The centring lever of a gripper turns on a post. The post stands on a 15 mm plate, and the plate rests on two cross members. This is the front one.

Datum: the middle of its top face; x along it, y toward the post.

- It spans 520 mm between two upright 4 mm webs.
- Two M12 × 35 screws with 2.5 mm washers clamp the plate at x = -95 and x = 135, both at y = 20. The plate must be able to shift for adjustment when they are loose.
- An upright 16 mm pin at x = -50, y = 0 anchors the adjusting rod below.
- The lever pulls the post with 9 kN along y, 76 mm above the top face. The other member's screws are 300 mm away. Half the pull comes here.
- Two a year.

The pull arrives in two ways: 4.5 kN sideways, and 9 × 76 / 300 = 2.3 kN up or down from the tipping of the post. A flat bar of 80 × 20 mm laid flat suits both, since the larger force meets the wide side.

As a simple beam it sees about 38 MPa from the upright force, with the screw hole taken off, and 20 MPa from the sideways one. S355 has ample reserve, so the thread sets the thickness. Under plate and washer, 17.5 mm of each M12 screw remains, and 20 mm of bar takes it all.

The bar is sawn to 520 mm and welded between the webs. Then the M12 holes are tapped and the 16 mm pin hole is reamed, so that welding can't shift them. The wide, flat top lets the plate slide while it is adjusted.

The model, in FreeCAD:

```python
"""Front bearer. The origin is the middle of its underside, 20 mm below the brief's datum; x and y are the same."""

import FreeCAD as App
import Part
from FreeCAD import Vector

WEB_X, WEB_T = 260, 4
APRON_T = 4
APRON_X = WEB_X + WEB_T - APRON_T
BEARER = (80, 20)
BEARER_Y = 170
PIVOT_SCREW_X = (-95, 135)
PIVOT_SCREW_Y = 150
PIN_D = 16
TRIM_PIN = (-50, -BEARER_Y)
front = True

width, height = BEARER
bearer = Part.makeBox(2 * APRON_X, width, height, Vector(-APRON_X, -width / 2, 0))

screw_y = (BEARER_Y - PIVOT_SCREW_Y) * (1 if front else -1)
holes = [Part.makeCylinder(12 / 2, height + 2, Vector(x, screw_y, -1)) for x in PIVOT_SCREW_X]
if front:
    holes.append(Part.makeCylinder(PIN_D / 2, height + 2, Vector(TRIM_PIN[0], 0, -1)))

result = bearer.cut(holes)
Part.show(result)
```
